Two battery packs of 290 N each slide in and out over the front edge of a rackmount case, and this threshold carries them across the last stretch of floor. With x from the case's centre and y from its rear (mm), the packs run on 1.5 thick liners that end at y 602.7, the floor ends at y 622, and the pack-retaining plates stand on toes 1.5 thick that pass down into the floor at x ±7.35 and ±197.85, from y 605 to 613.5. A half-drawn pack with a hand pressing on its handle puts about 390 N on the front edge; the case is 430.6 wide inside, and 2,000 are made a year.

A pack must not drop or catch as it leaves the liner, so the sill has the liner's thickness, 1.5 mm. I make it a flat strip of DC01 steel, 408 x 18.5, spot welded to the floor. Steel suits this edge because a half-drawn pack tips on it, with 390 N on a narrow line.

It starts 0.8 in front of the liners and runs to the floor's front edge. Four notches, 3 wide, let the retaining toes through with 0.75 on each side. The notches are open to the rear: a closed slot would leave a strip less than 1.5 wide behind the toes. In front of them 8.2 of solid metal remains.

The blank is laser cut and needs no bend. It is powder coated together with the case.

The part in FreeCAD (millimetres):

```python
"""Sill. A threshold, level with the liners, in whose notches the retaining plates' toes stand."""

import FreeCAD as App
import Part
from FreeCAD import Vector

BRACKET_T = 1.5
DEPTH = 660
GRILLE_D = 38
CASE_D = DEPTH - GRILLE_D
BAYS_X = (102.6, -102.6)
GUIDES_Y = (81, 603)
SILL_W = 408
SILL_Y = GUIDES_Y[1] + 0.5
PLATE_W = 192
TOE_X = (PLATE_W - BRACKET_T) / 2
TOE_SLOT_W = 3
TOE_SLOT_Y = (603.8, 613.8)
TOE_SLOTS_X = [x + side * TOE_X for x in BAYS_X for side in (-1, 1)]


sill = Part.makeBox(SILL_W, CASE_D - SILL_Y, BRACKET_T, Vector(-SILL_W / 2, SILL_Y, 0))

# The notches are centred on the rear edge, so half of each rectangle lies outside the sill
notch_d = TOE_SLOT_Y[1] - SILL_Y
notches = [
    Part.makeBox(
        TOE_SLOT_W, 2 * notch_d, BRACKET_T, Vector(x - TOE_SLOT_W / 2, SILL_Y - notch_d, 0)
    )
    for x in TOE_SLOTS_X
]

result = sill.cut(notches)
Part.show(result)
```
